Four M10 bolts in line, 60 mm apart, clamp a rectangular aluminium tube to a rotating plate. The tube is 50.8 mm wide, with 4.76 mm side walls, and each bolt pulls with about 20 kN. This part lies between the bolt heads and the tube.

Two sliding hands travel along the same tube, one from each end, and must be kept at least 380 mm apart between centres. The edge that can meet this part lies 46 mm beyond the centre on the upper hand, towards the lower one, and 4 mm beyond the centre on the lower hand, away from the upper one. The upper hand must be stopped within 30 mm of the first bolt. Nothing may catch the hands as they pass beside it. Two are made a year.

Bolt heads alone would press on the tube's thin top between its walls. A 12.7 mm aluminium plate as wide as the tube carries the force out to both side walls: 20,000 / (2 × 4.76 × 60) = 35 MPa there.

The same plate can stop the hands if it is long enough. At 358 mm, the centres stay 358 + 46 - 4 = 400 mm apart. It starts 23 mm before the first bolt and runs 155 mm past the last one, so the extra length is there only as a stop.

The four holes are countersunk, which keeps the heads flush and leaves 7 mm of full plate under them. Corners have a 6 mm radius. The blank is laser-cut, then drilled in a jig and powder coated, with the countersinks and the underside masked: a coat there would creep under the bolts' force and let them slacken.

CAD program (CadQuery, mm):

```python
"""Arm cap. It spreads the bolts' force over both walls of the arm, and stops the two hands.

X runs along the arm from the axis it turns on, 305 mm before the first bolt; the upper hand is at the low end. Z = 0 lies on the tube.
"""

import cadquery as cq

T13 = 12.7
CLEARANCE = {3: 3.4, 4: 4.5, 5: 5.5, 6: 6.6, 8: 9, 10: 11, 12: 13.5}
SUNK_HEAD = 2.24  # ISO 10642 head, in screw diameters

ARM_W = 50.8
CAP_X = (282, 640)
ARM_BOLTS = (305, 365, 425, 485)
CAP_T = T13
BOLTS_AT = [(x, 0) for x in ARM_BOLTS]

result = (
    cq.Workplane("XY", origin=(CAP_X[0], 0, 0))
    .box(CAP_X[1] - CAP_X[0], ARM_W, CAP_T, centered=(False, True, False))
    .edges("|Z")
    .fillet(6)
    .faces(">Z")
    .workplane(origin=(0, 0, 0))
    .pushPoints(BOLTS_AT)
    .cskHole(CLEARANCE[10], SUNK_HEAD * 10, 90)
)
```
